One 30 kg bracket has to be carried behind a post of a crawler's portal frame. Its two M10 screws come from above, 55 and 195 mm from the post's rear face, on a line 11 mm inboard of the post's middle; they need a flat seat 796 mm above the ground. The post is a steel tube 80 mm wide with 9 mm corner radii. Travel over rough ground gives shocks of 2 g, which I take at the outer screw. Nothing else is near, and 100 are made a year.

A short flat bar sticking out of the post is the simplest carrier, so I check whether it needs a brace. At 2 g the bracket pulls with 590 N, and 195 mm out that is 115 N m at the post.

A section 40 mm wide and 20 mm thick sees 43 MPa there. At the inner screw the hole takes away 10 mm of width, but the moment has dropped to 82 N m, so the stress is 41 MPa. It bends by about 0.3 mm. No brace is needed.

The 20 mm also gives each M10 thread two diameters, and no nuts have to be held from below. At 40 mm wide the arm's inboard edge falls just where the tube's corner radius ends, so its whole end meets flat steel for the weld. It is 215 mm long, 20 mm beyond the outer screw. I laser-cut its outline from S355 plate, then drill the two holes 8.5 mm and tap them, as holes this small in 20 mm plate don't come clean from the laser.

The part in CadQuery (millimetres):

```python
"""Arm. x runs back from the post's rear face, y = 0 is the screws' line, and z = 0 is the underside, 776 mm above the ground."""

import cadquery as cq

ARM_L = 215
ARM_W = 40
ARM_T = 20
ARM_HOLES = (55, 195)
ARM_THREAD = 10

holes = (
    cq.Workplane("XY")
    .pushPoints([(x, 0) for x in ARM_HOLES])
    .circle(ARM_THREAD / 2)
    .extrude(ARM_T)
)

result = (
    cq.Workplane("XY")
    .box(ARM_L, ARM_W, ARM_T, centered=(False, True, False))
    .cut(holes)
)
```
